- Carries 30 tubes at 45° in a centrifuge at 14,000 rpm; 1,500 a year.
- Datum: spin axis, and a plane 6 mm below the 22 mm end of the shaft's 60° cone. An M8 shaft end passes through.
- Tubes: 10.8 mm under a 13 mm rim, up to 39.4 mm long, 766 N each; bottoms at least 82 mm out.
- Hold-down: 18.5 mm nut collar, springs and 19 mm shim press at height 21 with 2.5 kN; 19 mm bore circlip at 46.2.
- Lid: 162.2 mm skirt with 45° mouth, edge at 36, seated without play; lip 157 mm outside; seal presses at 41.
- Knob: M27 × 1.5, heights 43 to 49, roof at 51.5; its seal needs a 28.5 mm shank at 35.5 to 38.2.
- Four 4 × 3 mm magnets underneath, radius 15.5, at 0/60/180/240°.
- Spills drain at rest. Balance G2.5; 121 °C steam.
- Chamber: 220 mm across.

Thirty 13 mm rims need a mouth circle of at least 62 mm radius. I take 66.5 mm, which leaves 0.9 mm between rims and puts the tube bottoms near 95 mm.

Its own spin loads the body more than the tubes do, so it is light, strong 7075-T6, turned from bar that already has its temper. Skirt and underside follow the bores at 45°, and the thinnest wall is 1.3 mm, under the gutter. Web and hub meet in 5 mm radii.

The bores are 11 mm, with a floor left by two drill points that follows a round tube end.

A hollow post takes the nut inside and the knob outside. Its thread relief starts level with the rim's top at 41 mm, so a threading tool passes over the rim. A 1 mm cone at the rim's foot centres the lid. The gutter inside the rim takes spills at rest.

Under the web, 2 mm of stock outside 54 mm radius is there for the balancing cut. Hard anodising comes last.

The model, in build123d:

```python
"""Rotor."""

import math
from build123d import *

EDGE = 0.3
NOSE_R, NOSE_ROUND = 89.5, 8.5  # centre and radius of the skirt's round foot
BAND_ANGLE, BAND_Z = 35, 15.5  # a steeper band joins the foot to the skirt
NECK_R, NECK_FILLET, SHOULDER_Z = 82.5, 5, 35.7
RIM_R, RIM_IN_R, RIM_Z, RIM_CONE = 80.9, 78.7, 41, 1  # the cone at the rim's foot centres and stops the lid
CREST_Z, GUTTER_IN_R, GUTTER_Z = 38.5, 73.7, 34  # spilt liquid drains into it at rest
FLOOR_Z, FLOOR_FILLET = 24.5, 8
MOUND_R, MOUND_Z = 35, 27.5  # the floor rises toward the post
WEB_Z, WEB_FILLET, HUB_D, HUB_Z = 16, 8, 40, 6  # underside
BALANCE_R, BALANCE_STOCK = 54, 2  # outside this radius the web carries stock for the balancing cut
BORES, BORE_D, BORE_ANGLE, BORE_MOUTH_D = 30, 11, 45, 12
MOUTH_R, MOUTH_Z, FIRST_BORE = 66.5, 33, 213.5
BORE_DEPTH, SEAT_D, SEAT_DEPTH = 36.2, 9.5, 37.5
TICKS, TICK_FROM, TICK_TO, TICK_ROUND, TICK_DEPTH = 6, 37.5, 47, 0.8, 0.15  # the scale of the places, shallow and round-bottomed
THREAD_D = 27
THREAD_LEAD = 0.6
RELIEF_D = 24.8
RELIEF_W = 2
POST_Z, THREAD_TOP, THREAD_END = 51, 49, 43
PILOT_D, PILOT_ROUND = 25, 1
SHANK_D, SHANK_Z, POST_FILLET = 28.5, 39, 5  # a 20 degree lead-in for the seal ends at this height
POCKET_D, POCKET_Z = 19, 21
CONE_D, CONE_ANGLE, SHAFT_HOLE_D = 22, 60, 9  # seat for the motor shaft: it leads the shaft's end into its hole, and lets go when dry
CONE_Z = HUB_Z + (CONE_D - SHAFT_HOLE_D) / 2 / math.tan(math.radians(CONE_ANGLE / 2))
MAGNET_R = 15.5
MAGNET_ANGLES = (0, 60, 180, 240)
MAGNET_HOLE_D, MAGNET_HOLE_H, DRILL_POINT = 4.2, 3.2, 118  # with room for an epoxy that bears 150 C
COLLAR_H = 14.5
NUT_PITCH = 1.25
NUT_TURNS = 6.5
DISCS = 2
DISC_T = 1
DISC_H = 1.1
SHIM_T = 0.5
CLIP_GROOVE_D = 20
CLIP_SLOT = 1.1
NUT_Z = POCKET_Z + SHIM_T + (DISCS - 1) * DISC_T + DISC_H
CLIP_Z = NUT_Z + COLLAR_H + NUT_TURNS * NUT_PITCH
bore_places = [Rot(0, 0, FIRST_BORE - k * 360 / BORES) * Pos(MOUTH_R, 0, MOUTH_Z) * Rot(0, -BORE_ANGLE, 0) for k in range(BORES)]
magnet_places = [Rot(0, 0, angle) * Pos(MAGNET_R, 0, HUB_Z) for angle in MAGNET_ANGLES]
STANDING = (Align.CENTER, Align.CENTER, Align.MIN)


def corners(*points):
    """The vertices of the sketch in hand that lie at these points."""
    return [vertices().sort_by_distance((*point, 0))[0] for point in points]


def point_length(d):
    """How far a drill's point runs ahead of its full diameter."""
    return d / 2 / math.tan(math.radians(DRILL_POINT / 2))


def rotor_section():
    widest, land = NOSE_R + NOSE_ROUND, WEB_Z - BALANCE_STOCK
    flank = NOSE_ROUND * math.sqrt(2)  # skirt and underside run along the bores
    neck, web = (NECK_R, widest + flank - NECK_R), (widest - flank - land, land)
    band = Vector(NOSE_R, NOSE_ROUND) + Vector(NOSE_ROUND, 0).rotate(Axis.Z, BAND_ANGLE)
    crease = (band.X - (BAND_Z - band.Y) * math.tan(math.radians(BAND_ANGLE)), BAND_Z)
    floor, crest = [(MOUTH_R - MOUTH_Z + z, z) for z in (FLOOR_Z, CREST_Z)]  # the face of the bores' mouths
    step = (BALANCE_R - BALANCE_STOCK, WEB_Z)
    with BuildSketch() as section:
        with BuildLine():
            outline = Polyline(
                (NOSE_R - flank / 2, NOSE_ROUND - flank / 2), web, (BALANCE_R, land), step, (HUB_D / 2, WEB_Z), (HUB_D / 2, HUB_Z),  # underside and hub
                (CONE_D / 2, HUB_Z), (SHAFT_HOLE_D / 2, CONE_Z),  # shaft seat
                (SHAFT_HOLE_D / 2, POCKET_Z), (POCKET_D / 2, POCKET_Z), (POCKET_D / 2, POST_Z),  # nut pocket
                (PILOT_D / 2, POST_Z), (PILOT_D / 2, THREAD_TOP + THREAD_LEAD), (THREAD_D / 2, THREAD_TOP),  # post
                (THREAD_D / 2, THREAD_END - RELIEF_W), (SHANK_D / 2, SHANK_Z), (SHANK_D / 2, MOUND_Z),  # shank
                (MOUND_R, FLOOR_Z), floor, crest, (RIM_IN_R, CREST_Z),  # bowl
                (RIM_IN_R, RIM_Z), (RIM_R, RIM_Z), (RIM_R, SHOULDER_Z + RIM_CONE), (RIM_R + RIM_CONE, SHOULDER_Z), (NECK_R, SHOULDER_Z),  # rim
                neck, crease, band)  # skirt
            ThreePointArc(outline @ 1, (widest, NOSE_ROUND), outline @ 0)
        make_face()
        fillet(corners(neck), NECK_FILLET)
        fillet(corners(floor), FLOOR_FILLET)
        fillet(corners(web), WEB_FILLET)
        fillet(corners((SHANK_D / 2, MOUND_Z), (HUB_D / 2, WEB_Z), step), POST_FILLET)
        fillet(corners((PILOT_D / 2, POST_Z)), PILOT_ROUND)
        chamfer(corners((RIM_IN_R, RIM_Z), (RIM_R, RIM_Z), (NECK_R, SHOULDER_Z), (POCKET_D / 2, POST_Z), (HUB_D / 2, HUB_Z), (CONE_D / 2, HUB_Z)), EDGE)
    return section.sketch


lead = (BORE_MOUTH_D - BORE_D) / 2
with BuildPart() as bore:
    with BuildSketch(Plane.XZ):
        Polygon((0, -SEAT_DEPTH - point_length(SEAT_D)), (SEAT_D / 2, -SEAT_DEPTH), (SEAT_D / 2, -BORE_DEPTH - point_length(BORE_D - SEAT_D)),  # floor
                (BORE_D / 2, -BORE_DEPTH), (BORE_D / 2, -lead), (BORE_MOUTH_D / 2 + lead, lead), (0, lead), align=None)
    revolve(axis=Axis.Z)
with BuildPart() as rotor:
    with BuildSketch(Plane.XZ):
        add(rotor_section())
        with Locations(((GUTTER_IN_R + RIM_IN_R) / 2, RIM_Z)):  # gutter
            SlotOverall(2 * (RIM_Z - GUTTER_Z), RIM_IN_R - GUTTER_IN_R, rotation=90, mode=Mode.SUBTRACT)
        with Locations((RELIEF_D / 2, THREAD_END - RELIEF_W)):  # the thread's relief
            Rectangle(THREAD_D - RELIEF_D, RELIEF_W, align=Align.MIN, mode=Mode.SUBTRACT)
        with Locations((0, CLIP_Z), (0, POCKET_Z)):  # circlip groove, and a relief for the shim's edge
            Rectangle(CLIP_GROOVE_D / 2, CLIP_SLOT, align=Align.MIN, mode=Mode.SUBTRACT)
    revolve(axis=Axis.Z)
    with Locations(*bore_places):
        add(bore.part, mode=Mode.SUBTRACT)
    with Locations((0, 0, FLOOR_Z + TICK_ROUND - TICK_DEPTH)), PolarLocations((TICK_FROM + TICK_TO) / 2, TICKS, FIRST_BORE):  # a tick at each fifth bore
        Cylinder(TICK_ROUND, TICK_TO - TICK_FROM, rotation=(0, 90, 0), mode=Mode.SUBTRACT)
    with Locations(*magnet_places):
        Cylinder(MAGNET_HOLE_D / 2, MAGNET_HOLE_H, align=STANDING, mode=Mode.SUBTRACT)
        with Locations((0, 0, MAGNET_HOLE_H)):
            Cone(MAGNET_HOLE_D / 2, 0, point_length(MAGNET_HOLE_D), align=STANDING, mode=Mode.SUBTRACT)

result = rotor.part
```
